On the front of a vacuum pump's fan housing, this hood covers a 250 mm fan that sticks out 18 mm past the housing's open side, and lets out about half of 0.08 m³/s of air (estimate) without admitting a 12 mm test finger. Measured from the seat on the housing, at mid-width and shaft height, four M5 threads lie 42 mm to either side, 128 mm up and 128.5 mm down; a steel mesh of 148 x 232 x 1 mm with 8 mm square holes, centred 3 mm up, is held by six 3 mm rivets at 68.5 mm to either side, at the mesh's mid-height and 110.5 mm above and below it. The front must end flush with the neighbouring filter cover, 73 mm out, the top continues the housing's arch of 690 mm radius (it crests 92 mm behind the seat, 157 mm above the shaft at the motor's end, and falls by 1° toward the filter housing), there is 174.5 mm between motor and filter housing, and 3,000 pumps a year go to dusty workshops.

The hood carries little load, but it is deep and needs an opening, screw columns and an arched top. Pressure die casting in aluminium makes all of that with 3 mm walls, and 3,000 a year can bear the die. The outer sides have 1° of draft.

A window of 124 x 211 mm frames all the mesh's holes. Their open area is 13 x 22 x 64 = 18,300 mm², so half of the air leaves at 0.04 / 0.0183 = 2.2 m/s. The mesh lies behind the front wall, and the rivets go through the 12 mm border where it overlaps the frame. The window's edges slope outward.

The screws enter from the front and run through the whole depth. Each has a column along the hood's top or bottom, cored hollow from behind so that no thick lump of metal shrinks there. Near the front, 4 mm of metal remains under each head, which is sunk 5 mm. The columns stand above and below the part of the fan that sticks out.

The part in FreeCAD (millimetres):

```python
"""Fan hood.

X runs along the shaft from mid-width, Y up from the floor under the pump, and Z outward from the seat.
The shaft lies at Y = 146.
"""

import FreeCAD as App
import Part
from FreeCAD import Vector
from math import pi, radians, tan

DRAFT = 1
HALF_W, ARCH_R, CROWN, FLOOR = 165, 690, 303, 7
FAN_BOX_Y = (-92, 155)
FAN_BOX_L = 165
MOTOR_X = -174
SIDE_X, SIDE_WALL = MOTOR_X / 2, 3
SIDE_SCREWS = [(x, z) for x in (-42, 42) for z in (17.5, 274)]
MESH_Z = 149
WINDOW = (124, 211)
RIVETS = [(x, MESH_Z + z) for x in (-68.5, 68.5) for z in (-110.5, 0, 110.5)]


def slope(angle):
    return tan(radians(angle))


def rect(xs, ys, r, z, inset=0):
    """A rectangle at height z with corners of radius r, moved inwards by inset."""
    centres = [
        (xs[1] - r, ys[1] - r),
        (xs[0] + r, ys[1] - r),
        (xs[0] + r, ys[0] + r),
        (xs[1] - r, ys[0] + r),
    ]
    arcs = [
        Part.ArcOfCircle(Part.Circle(Vector(x, y, z), Vector(0, 0, 1), r - inset), i * pi / 2, (i + 1) * pi / 2)
        for i, (x, y) in enumerate(centres)
    ]
    edges = []
    for arc, following in zip(arcs, arcs[1:] + arcs[:1]):
        edges.append(arc.toShape())
        edges.append(Part.LineSegment(arc.EndPoint, following.StartPoint).toShape())
    return Part.Wire(edges)


def drafted(xs, ys, corner, z0, z1, r=0, angle=DRAFT):
    """The rounded rectangle at z0, narrowing on its way to z1, where its edge has the radius r."""
    inset = abs(z1 - z0) * slope(angle)
    body = Part.makeLoft([rect(xs, ys, corner, z0), rect(xs, ys, corner, z1, inset)], True, True)
    if r:
        body = blend(body, z1, r)
    return body


def bosses(points, d, z0, z1, angle=DRAFT):
    """Round bosses, d across at z1, that widen toward their roots at z0."""
    h = abs(z1 - z0)
    way = Vector(0, 0, 1 if z1 > z0 else -1)
    return [Part.makeCone(d / 2 + h * slope(angle), d / 2, h, Vector(x, y, z0), way) for x, y in points]


def drill(points, z, d, depth):
    return [Part.makeCylinder(d / 2, depth, Vector(x, y, z - depth)) for x, y in points]


def blend(part, z, r=3):
    """Rounds the edges at height z."""
    edges = [edge for edge in part.Edges if all(abs(v.Z - z) < 0.01 for v in edge.Vertexes)]
    return part.makeFillet(r, edges)


def under_arch(inset):
    """All that lies under the fan housing's top, seen from a side hood."""
    length = FAN_BOX_L + 19 + 19
    base = Vector(-FAN_BOX_L - 19 - SIDE_X, CROWN - inset + 0.3 - ARCH_R, FAN_BOX_Y[0])
    return Part.makeCone(ARCH_R, ARCH_R - length * slope(DRAFT), length, base, Vector(1, 0, 0))


def side_hood_casting(depth):
    wall, half = SIDE_WALL, -SIDE_X
    room = drafted((wall - half, half - wall), (FLOOR + 2 + wall, CROWN + 20), 3, 0, depth - wall)
    for x, z in SIDE_SCREWS:  # channels that carry the screws
        reach = (z - 8, CROWN + 30) if z > MESH_Z else (-10, z + 8)
        channel = (z - 4.4, CROWN + 10) if z > MESH_Z else (FLOOR + 2 + wall, z + 4.4)
        room = room.cut(drafted((x - 8, x + 8), reach, 6, depth, 0))
        room = room.fuse(drafted((x - 4.4, x + 4.4), channel, 3, 0, depth - 9)).removeSplitter()
    room = room.common(under_arch(wall)).removeSplitter()

    hood = drafted((-half, half), (FLOOR + 2, CROWN + 20), 4, 0, depth, 1.5)
    hood = hood.common(under_arch(0))
    hood = hood.cut(room).removeSplitter()
    hood = blend(hood, depth - wall, 1)
    window = drafted(
        (-WINDOW[0] / 2 - 1, WINDOW[0] / 2 + 1),
        (MESH_Z - WINDOW[1] / 2 - 1, MESH_Z + WINDOW[1] / 2 + 1),
        2, depth, depth - wall, angle=18,
    )
    hood = hood.cut(window)
    return hood.cut(bosses(SIDE_SCREWS, 9.5, depth, depth - 5, 3))


depth = HALF_W - abs(FAN_BOX_Y[0])
hood = side_hood_casting(depth)
hood = hood.cut(drill(SIDE_SCREWS, depth, 5.5, 10))
hood = hood.cut(drill(RIVETS, depth, 3.1, SIDE_WALL))

result = hood.removeSplitter()
Part.show(result)
```
